Four of a drone's arms each carry one cord of a suspended metal detector. This part fixes the cord to the arm.

- Arm: round carbon tube, 25 mm outside. It must not be drilled here.
- The part goes on over the tube's free end before the motor does, and is set at its place along the arm by measurement.
- Cord: 6 mm braided polyester with a spliced loop, hanging below the tube. It swings up to 25 degrees fore and aft, and must not chafe.
- The suspended load is 43 N. One cord may have to take all of it with a jolt: 90 N.
- Outdoor use in sun, damp and dust.
- 200 a year.

An undrilled tube and a position set by measurement point to a clamp: a slit ring, 12 mm wide with a 3.5 mm wall, printed in PA12 powder together with its eye.

- **Clamp.** The bore is 25.1 mm. One thread-forming screw through a 13 mm high lug closes the 1.5 mm slit, so the collar slides freely until it is tightened.
- **Eye.** A ring of 5 mm round bar under the tube, open 11 mm wide and 10.5 mm high, which leaves room for the 6 mm cord. A round bar has no edge to chafe the loop. The ring lies in the plane of the arm, so its hole faces sideways.
- **Strength.** Taken as a free ring, the eye bends with 0.318 x 90 N x 8 mm = 229 N mm. On a 5 mm bar that is about 19 MPa. The collar holds the ring's upper part, so the real figure is lower.

The part in CadQuery (millimetres):

```python
"""Arm collar."""

import cadquery as cq

TAPPING_CLEAR, TAPPING_PILOT = 3.2, 2.3
ARM_D = 25
BOND = 0.1
SLIT = 1.5
COLLAR_W = 12
COLLAR_WALL = 3.5
COLLAR_LUG = 6.5
EYE_R = 8
EYE_BAR = 2.5
EYE_RISE = 5

d = ARM_D
r = d / 2 + COLLAR_WALL

ring = (
    cq.Workplane("ZY")
    .workplane(offset=-COLLAR_W / 2)
    .circle(r)
    .extrude(COLLAR_W)
    .edges("%CIRCLE")
    .chamfer(0.8)
)

lug = cq.Workplane("XY", origin=(0, d / 2 - 2, 0)).box(
    8, r + 7.5 - (d / 2 - 2), 2 * COLLAR_LUG, centered=(True, False, True)
)

eye = (
    cq.Workplane("ZY", origin=(0, 0, -(r + EYE_RISE)))
    .moveTo(EYE_R, 0)
    .circle(EYE_BAR)
    .revolve(360, (0, 0, 0), (0, 1, 0))
)

bore = (
    cq.Workplane("ZY")
    .workplane(offset=-2 * COLLAR_W)
    .circle((d + BOND) / 2)
    .extrude(4 * COLLAR_W)
)

slit = cq.Workplane("XY").box(
    2 * COLLAR_W, 2 * r + 8, SLIT, centered=(True, False, True)
)

screw = cq.Workplane("XY", origin=(0, r + 3.5, 0))
clear = screw.circle(TAPPING_CLEAR / 2).extrude(COLLAR_LUG)
pilot = screw.circle(TAPPING_PILOT / 2).extrude(-COLLAR_LUG)

result = ring.union(lug).union(eye).cut(bore).cut(slit).cut(clear).cut(pilot)
```
